Clumps enter a drum's waste bay through an oblong port. A flap must shut that port against smell while the drum stands, and open by gravity alone when the drum is upside down.

Datum: the flap's pivot line, x along it, y forward, z up, square to the seat. While the drum stands, all this leans back 15 degrees, so the seat slopes down to the rear. It turns on two fixed 3 mm pins, whose inner ends are at x = ±120. A flat seat lies at z = -1.5, round an opening 250 long that reaches back to y = -67 and forward to the collar. The opening's rear corners have a radius of 34, and within 6 mm of the pivot line it is 255 long. A collar surrounds it: its front wall is 6.1 mm ahead of the pivot, and 6.3 at 20 mm above it; its rear wall is 70.1 behind. Its ends are round: beyond x = ±114 the front wall curves back, to 4 mm ahead of the pivot at x = ±127. The lid over the bay curves. Where the open flap stands, its inside is 80 mm above the pivot at x = 0, but only 61 at x = ±127.

The flap should open past 75 degrees but never beyond upright, or it won't fall shut. There is no spring. Damp, sticky dust. 30,000 a year.

Gravity is the only drive, so the flap has to be one stiff leaf on loose pins. It is 254 x 74.5 mm and 3 thick, in PP, which waste doesn't stick to readily. It weighs under 50 g. Honeycomb pockets 1 mm deep lighten its upper face.

The leaf reaches 69 mm from the pivot. Open, a square corner at x = ±127 would stand 68 mm high, where the lid leaves 61. So the free corners have a radius of 36 mm, which follows the lid's curve; the corners at the pivot need only 4.

The front edge has no seat under it, for it swings down as the flap opens. If it ended 4 mm ahead of the pivot, where the collar stands at 6.1, a slit 2 mm wide would stay open along the front, about 5 cm² in all. So between x = ±114 it reaches 5.5 mm ahead of the pivot, and is rounded to a radius of 1.5 mm so that it swings clear of the collar. Even so, the flap doesn't fully shut the port: a slit of 0.6 mm stays open there, and one of up to 2 mm at each round end, under 2 cm² in all.

Two lugs, 20 mm from the pivot, meet the collar's front wall at 83 degrees. With the drum's lean of 15 degrees, that is 22 degrees short of upright, so the flap's own weight brings it back. The pivot holes are 3.25 mm on 3 mm pins, loose enough for dust, in barrels 6.4 mm across. It is injection moulded and parted through the pivot line, with a slide for each hole.

CAD program (build123d, mm):

```python
"""Port flap. It lies on its seat by its own weight, and falls open along the collar's front wall when the drum is upside down. The origin is on its pivot."""

import math
from build123d import *

DRAFT = 0.6  # degrees on hidden walls, ribs and bosses
FAR = 400
SIDES = (-1, 1)


def polar(radius, angle):
    return radius * math.cos(math.radians(angle)), radius * math.sin(math.radians(angle))


PORT = (305, 76)
PORT_Y = 64
FLAP, FLAP_R, FLAP_T, FLAP_TAIL = (254, 73), (4, 36), 3, 4  # corners: at the pivot and at the free edge
FLAP_PIVOT = (96, 148.5)
FLAP_SWING = 83
FLAP_PIN = (3, 20)
FLAP_LUG = 20
FLAP_EDGE_X = 114  # the rounded front edge ends here, where the collar begins to curve back
COMB_PITCH, COMB_STRETCH = 16.5, 1.3


def rod(d, x0, x1, at=(0, 0)):
    """A cylinder along x, through a point (y, z)."""
    return Solid.make_cylinder(d / 2, abs(x1 - x0), Plane((min(x0, x1), *at), x_dir=(0, 0.6, 0.8), z_dir=(1, 0, 0)))


def oblong(width, depth, radius, z=0.0, at=(0, 0)):
    """A rectangle with round corners, as a wire."""
    centres = [Vector(at[0] + sx * (width / 2 - radius), at[1] + sy * (depth / 2 - radius), z) for sx, sy in ((1, 1), (-1, 1), (-1, -1), (1, -1))]
    if radius <= 0:
        return Wire.make_polygon(centres)
    corners = [[centre + Vector(*polar(radius, 90 * k + turn)) for turn in (0, 45, 90)] for k, centre in enumerate(centres)]
    edges = []
    for corner, following in zip(corners, corners[1:] + corners[:1]):
        edges.append(Edge.make_three_point_arc(*corner))
        if (following[0] - corner[2]).length > 1e-6:
            edges.append(Edge.make_line(corner[2], following[0]))
    return Wire(edges)


def pad(width, depth, z0, z1, at=(0, 0), radius=0.0, draft=DRAFT):
    """A rib, pad or pocket: full size at z0, narrowing toward z1."""
    lean = abs(z1 - z0) * math.tan(math.radians(draft))
    return Solid.make_loft([oblong(width, depth, radius, z0, at), oblong(width - 2 * lean, depth - 2 * lean, radius and radius - lean, z1, at)], ruled=True)


def flap_face(inset):
    """The flap's outline, from its pivot."""
    with BuildSketch() as face:
        with Locations((0, FLAP_TAIL - FLAP[1] / 2)):
            Rectangle(FLAP[0] - 2 * inset, FLAP[1] - 2 * inset)
        for end, radius in zip((-1, 0), FLAP_R):
            fillet(face.vertices().group_by(Axis.Y)[end], max(radius - inset, 1))
    return face.face()


half, end, centre = FLAP_T / 2, FLAP[0] / 2, FLAP_TAIL - FLAP[1] / 2
wall = PORT_Y + PORT[1] / 2 + 0.25 - FLAP_PIVOT[0]
stop_y, stop_z = polar(1, FLAP_SWING)
across = COMB_PITCH - 1.3
cell = [(across / math.sqrt(3) * u, across / math.sqrt(3) * v * COMB_STRETCH) for u, v in (polar(1, 30 + 60 * k) for k in range(6))]
row_pitch = COMB_PITCH * math.sqrt(3) / 2 * COMB_STRETCH
with BuildPart() as flap:
    with BuildSketch():
        add(flap_face(0))
    extrude(amount=half, both=True)
    with BuildSketch(Plane.XY.offset(half)):
        with Locations([(COMB_PITCH * (column + row % 2 / 2), centre + row_pitch * (row - 1.5)) for row in range(4) for column in range(-7, 8 - row % 2)]):
            Polygon(*cell, align=None)
        add(flap_face(5), mode=Mode.INTERSECT)
    extrude(amount=-1, mode=Mode.SUBTRACT)
    add([rod(6.4, side * (end - 10), side * end) for side in SIDES])
    add(rod(FLAP_T, -FLAP_EDGE_X, FLAP_EDGE_X, (FLAP_TAIL, 0)))  # it narrows the slit along the collar's front wall
    add([pad(8, 2, 0, (wall + (FLAP_LUG - 1) * stop_y) / stop_z, (side * 55, -FLAP_LUG)) for side in SIDES])
    add([rod(FLAP_PIN[0] + 0.25, side * (end - 8), side * FAR) for side in SIDES], mode=Mode.SUBTRACT)

result = flap.part
```
